The user opens a small vacuum chamber's door by this knob, with one hand and often in gloves.

- Door: aluminium plate, 19 thick. It has a blind M5 thread, 11.5 deep, in its flat front face.
- Pull: 30 N straight out; the same force may come sideways at the knob's outer end.
- Fingers must get behind the grip.
- It must not work loose; thread-locking compound may be used.
- Laboratory air, wiped with alcohol.
- 300 a year, to match black anodised controls nearby.

A mushroom shape gives fingers something to pull on: a 25 mm head on a 12 mm neck, 24 high in all. The underside slopes from neck to head, with a 4 mm radius at the neck and rounded edges, so gloves don't catch.

Knob and stud are one piece of 6061, turned from bar and anodised black. That saves a separate screw and a thread in the head. The M5 stud is 10 long and stops 1.5 short of the end of the door's thread, so the neck's face always seats first. A 1.5 mm relief, 3.8 across, lets it seat flat.

That relief is the weakest section. With 30 N sideways at the far end, and no help from the seated face, it bends at 30 × 25.5 / 5.4 = 142 MPa, about half the yield strength of 6061-T6.

The part in FreeCAD (millimetres):

```python
"""Door knob."""

import math

import FreeCAD as App
import Part
from FreeCAD import Vector

EDGE = 0.5
RELIEF = 1.5
DOOR_KNOB_D = 25
DOOR_KNOB_H = 24
DOOR_KNOB_HEAD = 8
DOOR_KNOB_NECK_D, DOOR_KNOB_NECK_L = 12, 10
DOOR_KNOB_THREAD = 5
DOOR_KNOB_ROOT = 3.8
DOOR_KNOB_STUD = 10


def turned(*corners):
    """Half the section of a round piece, as (r, z) or, for a rounded corner, (r, z, radius)."""
    points = [Vector(c[0], 0, c[1]) for c in corners]
    edges = []
    first = last = points[0]
    for i, corner in enumerate(corners[1:], 1):
        p = points[i]
        if len(corner) == 2:
            edges.append(Part.LineSegment(last, p).toShape())
            last = p
            continue
        radius = corner[2]
        a = (points[i - 1] - p).normalize()
        b = (points[(i + 1) % len(points)] - p).normalize()
        half = a.getAngle(b) / 2
        setback = radius / math.tan(half)
        start, end = p + a * setback, p + b * setback
        middle = p + (a + b).normalize() * (radius / math.sin(half) - radius)
        edges.append(Part.LineSegment(last, start).toShape())
        edges.append(Part.Arc(start, middle, end).toShape())
        last = end
    edges.append(Part.LineSegment(last, first).toShape())
    return Part.Face(Part.Wire(edges))


r, h, stud = DOOR_KNOB_D / 2, DOOR_KNOB_H, -DOOR_KNOB_STUD
crest, root, neck = DOOR_KNOB_THREAD / 2, DOOR_KNOB_ROOT / 2, DOOR_KNOB_NECK_D / 2
section = turned(
    (0, stud), (crest - EDGE, stud), (crest, stud + EDGE), (crest, -RELIEF), (root, -RELIEF), (root, 0),
    (neck, 0), (neck, DOOR_KNOB_NECK_L, 4), (r, h - DOOR_KNOB_HEAD, 2), (r, h, 3), (0, h),
)
knob = section.revolve(Vector(0, 0, 0), Vector(0, 0, 1), 360)

result = knob
Part.show(result)
```
